- Front or back wall of a fruit crusher's lift-off hopper. Datum: middle of the frame's top; x across the shafts, y toward this wall, z up.
- The side walls' inner faces stand at x = 73.5 up to z = 38, lean out to 151 at z = 178, then rise upright to 186. Their ends follow y = 52.5 to 139 over the same heights.
- Side wall holes, 4.5 mm, at (86.6, 58.6, 61.6), (142.3, 120.8, 162.2) and, in a tab against this wall's inner face, (68, 52.5, 7); mirrored in x.
- Shafts at x = ±25.5, z = 9, with 21 mm rings turning through the wall. At the front, gears mesh just outside.
- A comb end, 3 x 22 mm, passes through at (±50.5, z = 23.5), sloping 34 degrees down inward.
- A handhold bar, 24 mm wide, crosses at x = 0, underside at z = 182, screwed from below at y = 123. It loads this wall with up to 200 N.
- Fruit acid; hands. 20,000 a year.

One blank of 0.8 mm stainless 304 does everything here by folding. Flanges 15 mm wide wrap round the side walls along the slanting corners and take the screws. Small ears reach down to the lowest ones.

The slots for the shafts are 25 mm wide, 2 mm clear of the rings, and open below so that the hopper lifts off. Between them a 26 mm tongue hangs down to z = -22 and keeps pulp out of the gears' mesh. Slots with 0.3 mm of play all round hold the comb ends.

The rim is an upright lip with a 4 mm hem, which stiffens it and hides the raw edge from hands. A 24.6 mm notch locates the bar, and a tab folded inward carries it.

At this volume a compound die cuts the blank and its holes; a brake folds it. Polishing takes off the burr.

The model, in CadQuery:

```python
"""End wall. Its corner flanges wrap round the side walls from knee to lip. The bar lies in a notch of its rim, on a tab.
Here the wall stands on the -y side: x and y are turned half a turn about z from the brief's."""

import cadquery as cq
from math import acos, atan, cos, degrees, hypot, radians, sin, tan

X, Y, Z = (1, 0, 0), (0, 1, 0), (0, 0, 1)


def pos(x, y, z=0):
    """A shift."""
    return cq.Location((x, y, z))


def rot(axis, angle):
    """A turn about an axis through the origin."""
    return cq.Location((0, 0, 0), axis, angle)


M4_HOLE = 4.5
MODULE = 3
TEETH = 17
CENTRES = MODULE * TEETH
SHAFT_X = CENTRES / 2
AXIS_Z = 9
SPACER_HUB_D = 21
RIM_X, RIM_Y, RIM_Z, LIP = 151, 139, 186, 8
THROAT_X, THROAT_Y, KNEE_Z, SKIRT_Z = 73.5, 52.5, 38, 6
SHEET, HEM = 0.8, 4
LIP_LAP = 0.7  # the lips run on past their panels, and meet at the corners
SHAFT_SLOT = SPACER_HUB_D + 4  # open below, so that the hopper lifts off
SHIELD_Z, SHIELD_R = -22, 5  # a tongue between the shafts keeps the pulp out of the gears' mesh
CORNER_FLANGE, BEND_RELIEF = 15, 1
CORNER_SCREW_IN, CORNER_SCREWS_UP = 8.5, (27, 142)
EAR_X = 68
EAR_Z = 7
EAR_R = 5.5
LOCATING_PLAY = 0.3
FUNNEL_H = RIM_Z - LIP - KNEE_Z
END_LEAN = degrees(atan((RIM_Y - THROAT_Y) / FUNNEL_H))
SIDE_LEAN = degrees(atan((RIM_X - THROAT_X) / FUNNEL_H))
END_SLOPE = pos(0, -THROAT_Y, KNEE_Z) * rot(X, 90 + END_LEAN)
SIDE_SLOPE = rot(Z, 90) * pos(0, -THROAT_X, KNEE_Z) * rot(X, 90 + SIDE_LEAN)
END_SPREAD = cos(radians(END_LEAN)) * tan(radians(SIDE_LEAN))  # what a panel gains on each side, per mm up its slope
SIDE_SPREAD = cos(radians(SIDE_LEAN)) * tan(radians(END_LEAN))
CORNER_BEND = degrees(acos(sin(radians(END_LEAN)) * sin(radians(SIDE_LEAN))))
COMB_T = 3
COMB_ANGLE = 27
COMB_FINGER = 35.5
COMB_TENON_L = 22
BAR_W = 24
BAR_Z = RIM_Z - 4
BAR_TAB_W, BAR_TAB_L, BAR_SCREW_Y = 20, 22, RIM_Y - 16
SIDES, HALF_TURNS, FLIP = (-1, 1), (rot(Z, 0), rot(Z, 180)), rot(X, 180)
INSIDE = SIDE_SLOPE * rot(Y, 180)
CORNER_SCREWS = [INSIDE * pos(s * (THROAT_Y + up * SIDE_SPREAD - CORNER_SCREW_IN), up) for s in SIDES for up in CORNER_SCREWS_UP]
EAR_SCREWS = [pos(EAR_X, s * (THROAT_Y - SHEET), EAR_Z) * rot(X, s * 90) for s in SIDES]
BAR_SCREW = pos(0, -BAR_SCREW_Y, BAR_Z - SHEET) * FLIP


def set_back(angle, radius):
    """How far a bend begins before the sharp corner."""
    return radius * tan(radians(angle / 2))


def edge_of(plane, x, y, turn=0):
    """An edge of a sheet that lies on plane: x runs along the edge, y off the sheet, z through it."""
    return plane * pos(x, y) * rot(Z, turn)


def bent(edge, angle, t, r):
    """Where the leg begins that is bent onto an edge, toward its +z if the angle is positive."""
    centre = t + r if angle > 0 else -r
    return edge * pos(0, 0, centre) * rot(X, angle) * pos(0, 0, -centre)


def flange(wall, edge, length, angle, leg, t=SHEET, r=SHEET, mitre=0):
    """Bends a leg onto the wall, and gives the wall and the leg's far edge."""
    centre = t + r if angle > 0 else -r
    bend = (
        cq.Workplane("XZ")
        .center(0, t / 2)
        .rect(length, t)
        .revolve(abs(angle), (0, centre - t / 2), (1 if angle > 0 else -1, centre - t / 2))
    )
    far = length / 2 - leg * tan(radians(mitre))
    outline = [(-length / 2, 0), (length / 2, 0), (far, leg), (-far, leg)]
    sheet = cq.Workplane("XY").polyline(outline).close().extrude(t)
    start = bent(edge, angle, t, r)
    wall = wall.union(bend.val().moved(edge)).union(sheet.val().moved(start))
    return wall, edge_of(start, 0, leg)


COMB_ROOT = edge_of(INSIDE, 0, 0, 180)
COMB_TIPS = edge_of(bent(COMB_ROOT, COMB_ANGLE, COMB_T, COMB_T), 0, COMB_FINGER)
COMB_TENONS = COMB_TIPS * pos(0, -COMB_TENON_L / 2, COMB_T / 2)


def hopper_wall(slope, lean, half, spread, skirt_l, skirt_z):
    """Starts a wall: sloping panel, hemmed lip and upright skirt. Gives the wall and the ends of the panel's slanting edge."""
    low, high = (cq.Vector(half + v * spread, v, 0) for v in (set_back(lean, 2 * SHEET), FUNNEL_H / cos(radians(lean)) - set_back(lean, SHEET)))
    panel = (
        cq.Workplane("XY")
        .polyline([(-low.x, low.y), (low.x, low.y), (high.x, high.y), (-high.x, high.y)])
        .close()
        .extrude(SHEET)
    )
    wall = cq.Workplane(obj=panel.val().moved(slope))
    lip_l = 2 * (high.x + LIP_LAP)
    wall, lip = flange(wall, edge_of(slope, 0, high.y), lip_l, -lean, LIP - set_back(lean, SHEET) - 2 * SHEET)
    wall, _ = flange(wall, lip, lip_l, 180, HEM)
    wall, _ = flange(wall, edge_of(slope, 0, low.y, 180), skirt_l, lean, KNEE_Z - low.y - skirt_z)
    return wall, low, high


wrap = (SHEET / sin(radians(CORNER_BEND)) - set_back(CORNER_BEND, SHEET)) * hypot(1, END_SPREAD)
notch = pos(0, -RIM_Y, BAR_Z - 2 * SHEET) * rot(X, 90)

wall, low, high = hopper_wall(END_SLOPE, END_LEAN, THROAT_X + wrap, END_SPREAD, 2 * THROAT_X, SKIRT_Z)
middle = (low + high) * 0.5
for s in SIDES:
    corner = edge_of(END_SLOPE, s * middle.x, middle.y, -s * (90 + degrees(atan(END_SPREAD))))
    wall, _ = flange(wall, corner, (high - low).Length - 2 * BEND_RELIEF, -CORNER_BEND, CORNER_FLANGE, mitre=degrees(atan(SIDE_SPREAD)))

wall = wall.cut(
    cq.Workplane("XY", origin=(0, -RIM_Y, BAR_Z - 2 * SHEET))
    .box(BAR_W + 2 * LOCATING_PLAY, 2 * LIP, LIP, centered=(True, True, False))
)
wall, _ = flange(wall, notch, BAR_TAB_W, -90, BAR_TAB_L)

skirt = cq.Workplane("XZ", origin=(0, -THROAT_Y, 0))
wall = wall.cut(
    skirt.pushPoints([(s * SHAFT_X, SKIRT_Z) for s in SIDES])
    .slot2D(2 * (AXIS_Z - SKIRT_Z) + SHAFT_SLOT, SHAFT_SLOT, 90)
    .extrude(SHEET)
)
ears = skirt.pushPoints([(s * EAR_X, EAR_Z) for s in SIDES]).circle(EAR_R).extrude(SHEET)
shield = (
    cq.Workplane("XZ", origin=(0, -THROAT_Y, SKIRT_Z))
    .rect(CENTRES - SHAFT_SLOT, 2 * (SKIRT_Z - SHIELD_Z))
    .extrude(SHEET)
    .edges("|Y")
    .fillet(SHIELD_R)
)
wall = wall.union(ears).union(shield)

tenons = cq.Workplane("XY").box(2 * RIM_Y, COMB_TENON_L + 2 * LOCATING_PLAY, COMB_T + 2 * LOCATING_PLAY)
for turn in HALF_TURNS:
    wall = wall.cut(tenons.val().moved(turn * COMB_TENONS))

screw_hole = cq.Workplane("XY").circle(M4_HOLE / 2).extrude(-3 * SHEET)
for screw in [turn * screw for turn in HALF_TURNS for screw in CORNER_SCREWS + EAR_SCREWS] + [BAR_SCREW]:
    wall = wall.cut(screw_hole.val().moved(screw))

result = wall
```
